At the rear end of a robot's battery bay, one part must hold the plug that the battery slides onto and, on its other side, the 0.26 kg motor driver. Measure from the deck's surface on the bay's centreline, at the plug's mounting plane, with x rearward and y to the right: the plug has M3 screws at y ±30, z 40; the driver, 76 × 82 mm, has M3 at y ±33, z 13 and 81. The deck offers M4 threads at (33,±40) and ends at x 52; the bay's left wall has its outer face at y -50, ends at x -4 and has M3 nuts at x -12, z 20 and 52. Plugging in pushes rearward with about 50 N. Indoor use, 500 a year.

Plug and driver can share one upright wall, back to back, so I fold the whole bracket from a single 3 mm DC01 blank.

The thickness is chosen for the threads: 3 mm gives an M3 six pitches, so plug and driver screw straight into the sheet. The wall is 96 mm wide and 88 mm high. The plug's 50 N at 40 mm height bends it at the foot with 2 N m: about 14 MPa.

A 45 mm foot runs rearward to the deck's two M4 threads. A lip along the left edge laps 79 mm of height over the bay's outer face and is screwed to it, which ties plug and bay together. A small tab with a 5 mm hole is turned up from the foot.

Holes close to a bend are drilled after bending, so that they stay round. Powder coating finishes it.

The part in CadQuery (millimetres):

```python
"""Driver bracket."""

import cadquery as cq

BASE_TOP = 76
CLEAR = {2.5: 2.9, 3: 3.4, 4: 4.5, 6: 6.6}
BAY_W = 100
PLUG_SCREWS = 60
PLUG_Z = 116
BRACKET_X, BRACKET_T, BRACKET_H, BRACKET_FOOT, BRACKET_SCREW = 158, 3, 88, 45, (33, 40)
TAB_Y, TAB_H, TAB_HOLE, TAB_HOLE_Z = (-44, -22), 20, 5, 13  # turned up from the bracket's foot
LIP_L, LIP_Z, LIP_SCREW_X, LIP_SCREW_Z = 22, 85, 146, (96, 128)  # the bracket laps over the bay's left wall
DRIVER_HOLES = (66, 68)
DRIVER_Z = 123

t = BRACKET_T
start, lip = t + 1 - BAY_W / 2, -BAY_W / 2 - t

# each bend has an inner radius of one thickness
bracket = (
    cq.Workplane("XZ", origin=(0, start, 0))
    .moveTo(0, BRACKET_H)
    .lineTo(0, 2 * t)
    .tangentArcPoint((2 * t, 0), relative=False)
    .lineTo(BRACKET_FOOT, 0)
    .lineTo(BRACKET_FOOT, t)
    .lineTo(2 * t, t)
    .tangentArcPoint((t, 2 * t), relative=False)
    .lineTo(t, BRACKET_H)
    .close()
    .extrude(start - BAY_W / 2)
)

side_lip = (
    cq.Workplane("XY", origin=(0, 0, LIP_Z - BASE_TOP))
    .moveTo(t, start + t)
    .lineTo(t, lip + 2 * t)
    .tangentArcPoint((-t, lip), relative=False)
    .lineTo(t - LIP_L, lip)
    .lineTo(t - LIP_L, lip + t)
    .lineTo(-t, lip + t)
    .tangentArcPoint((0, lip + 2 * t), relative=False)
    .lineTo(0, start + t)
    .close()
    .extrude(BASE_TOP + BRACKET_H - LIP_Z)
)

notch = cq.Workplane("XY", origin=(BRACKET_FOOT - 2 * t - 1, start, 0)).box(
    2 * t + 1, TAB_Y[1] + t - start, t, centered=False
)

tab = (
    cq.Workplane("XZ", origin=(BRACKET_FOOT, TAB_Y[0], 0))
    .moveTo(-3 * t, 0)
    .lineTo(-2 * t, 0)
    .tangentArcPoint((0, 2 * t), relative=False)
    .lineTo(0, TAB_H)
    .lineTo(-t, TAB_H)
    .lineTo(-t, 2 * t)
    .tangentArcPoint((-2 * t, t), relative=False)
    .lineTo(-3 * t, t)
    .close()
    .extrude(TAB_Y[0] - TAB_Y[1])
)

bracket = bracket.union(side_lip).cut(notch).union(tab)

tab_hole = (
    cq.Workplane("YZ", origin=(BRACKET_FOOT, 0, 0))
    .center(sum(TAB_Y) / 2, TAB_HOLE_Z)
    .circle(TAB_HOLE / 2)
    .extrude(-t)
)
foot_holes = (
    cq.Workplane("XY")
    .pushPoints([(BRACKET_SCREW[0], side * BRACKET_SCREW[1]) for side in (-1, 1)])
    .circle(CLEAR[4] / 2)
    .extrude(t)
)
lip_holes = (
    cq.Workplane("XZ", origin=(0, lip, 0))
    .pushPoints([(LIP_SCREW_X - BRACKET_X, z - BASE_TOP) for z in LIP_SCREW_Z])
    .circle(CLEAR[3] / 2)
    .extrude(-t)
)
driver_taps = (
    cq.Workplane("YZ", origin=(0, 0, DRIVER_Z - BASE_TOP))
    .rarray(*DRIVER_HOLES, 2, 2)
    .circle(3 / 2)
    .extrude(t)
)
plug_taps = (
    cq.Workplane("YZ", origin=(0, 0, PLUG_Z - BASE_TOP))
    .rarray(PLUG_SCREWS, 1, 2, 1)
    .circle(3 / 2)
    .extrude(t)
)

result = bracket.cut(tab_hole).cut(foot_holes).cut(lip_holes).cut(driver_taps).cut(plug_taps)
```
